One end of a toothed belt is anchored in a carriage by this clamp; the other end is drawn towards it to set the tension. Lengths run outwards from the clamp's inner end. Across is from the beam's centre line, heights from mid-height.
- It slides into a channel, -16.2 to -1.8 across and ±10.2 high, whose mouth towards 0 is ±8.4 high.
- Belt: AT5, 16 wide, back at -10.2 across.
- A grooved plate, 16 wide, meshes with ten belt teeth, 1.2 high. Its back lies at -5.6; a lip on it hooks over the inner end, out to -3.7.
- An M3 tension screw enters the inner end at -13.2, up to 16 deep.
- A 3 mm dowel crosses channel and clamp at length 25, -13.2 across.
- Pull: 520 N. The grip must hold even if the plate is no longer squeezed.
- 2,000 a year.

If the plate can't rise by a tooth's height, the belt can't jump out. So the clamp is a closed sleeve, not a pair of jaws. Its opening ends 0.4 mm above the plate's back, against teeth 1.2 high.

The sleeve's outline is constant, so it is extruded in 6061 and cut to 50 mm, ten belt pitches. It has 0.2 mm of play in the channel, and a 0.8 mm chamfer leads it in.

Three M4 set screws, 15 mm apart, squeeze the plate through a roof 5.2 mm thick, which gives them enough thread. The floor under the belt is 5.8 thick and holds both the tension screw and the dowel. The M3 thread is 17 deep and stops 6.5 mm short of the dowel's hole. That hole is 2.98 mm, so the dowel presses in.

The model, in OpenSCAD:

```openscad
// Fixed clamp.

$fn = 96;

DOWEL_PRESS = 2.98;
PITCH = 5;
TEETH = 16;
BELT_BACK = 0.99;
LEAD = PITCH * TEETH;
PITCH_R = LEAD / (2 * PI);
PULLEY_Y = 3.5;
RUN_Y = PULLEY_Y - PITCH_R;  // pitch line of the working run
YOKE_BACK = -18;
YOKE_FRONT = 0;
YOKE_Z = 12;
YOKE_WALL = 1.8;
CLAMP_L = 10 * PITCH;
CLAMP_PLAY = 0.2;
CLAMP_SLOT_W = 16.8;
CLAMP_SLOT_Y = -5.2;
CLAMP_R = 1;
CLAMP_NOSE = 0.8;  // the nose leads into the yoke
CLAMP_SCREW_PITCH = 3 * PITCH;
CLAMP_PIN_X = 25;
CLAMP_SCREWS = [for (k = [-1, 0, 1]) CLAMP_L / 2 + k * CLAMP_SCREW_PITCH];
TENSION_Y = -13.2;
TENSION_THREAD = 17;

eps = 0.01;

// A rectangle given by its sides.
module between(u0, u1, v0, v1, radius = 0) {
    offset(r = radius)
        translate([u0 + radius, v0 + radius])
            square([u1 - u0 - 2 * radius, v1 - v0 - 2 * radius]);
}

// Extrudes a YZ profile from x0 to x1.
module along_x(x0, x1) {
    translate([x0, 0, 0])
        rotate([90, 0, 90])
            linear_extrude(x1 - x0)
                children();
}

// A rounded bar along the belt, chamfered round its inner end.
module nosed_bar(y0, y1, half) {
    n = CLAMP_NOSE;
    hull() {
        along_x(0, CLAMP_L)
            between(y0 + n, y1 - n, n - half, half - n, CLAMP_R - n);
        along_x(n, CLAMP_L)
            between(y0, y1, -half, half, CLAMP_R);
    }
}

// A sleeve round belt and toothed plate, which slides in the yoke's channel.
// It is too low for the plate to lift off the teeth.
// Runs from its inner end, x = 0, out along the belt.
module clamp_sleeve() {
    half = YOKE_Z - YOKE_WALL - CLAMP_PLAY;
    difference() {
        union() {
            nosed_bar(YOKE_BACK + YOKE_WALL + CLAMP_PLAY, YOKE_FRONT - YOKE_WALL - CLAMP_PLAY, half);
            nosed_bar(CLAMP_SLOT_Y, YOKE_FRONT, half - YOKE_WALL);
        }
        along_x(-eps, CLAMP_L + eps)
            between(RUN_Y - BELT_BACK, CLAMP_SLOT_Y, -CLAMP_SLOT_W / 2, CLAMP_SLOT_W / 2);
        for (x = CLAMP_SCREWS)
            translate([x, YOKE_FRONT + eps, 0])
                rotate([90, 0, 0])
                    cylinder(r = 2, h = YOKE_FRONT - CLAMP_SLOT_Y + 2 * eps);
    }
}

difference() {
    clamp_sleeve();
    translate([-eps, TENSION_Y, 0])
        rotate([0, 90, 0])
            cylinder(r = 1.5, h = TENSION_THREAD + eps);
    translate([CLAMP_PIN_X, TENSION_Y, 0])
        cylinder(d = DOWEL_PRESS, h = 2 * YOKE_Z, center = true);
}
```
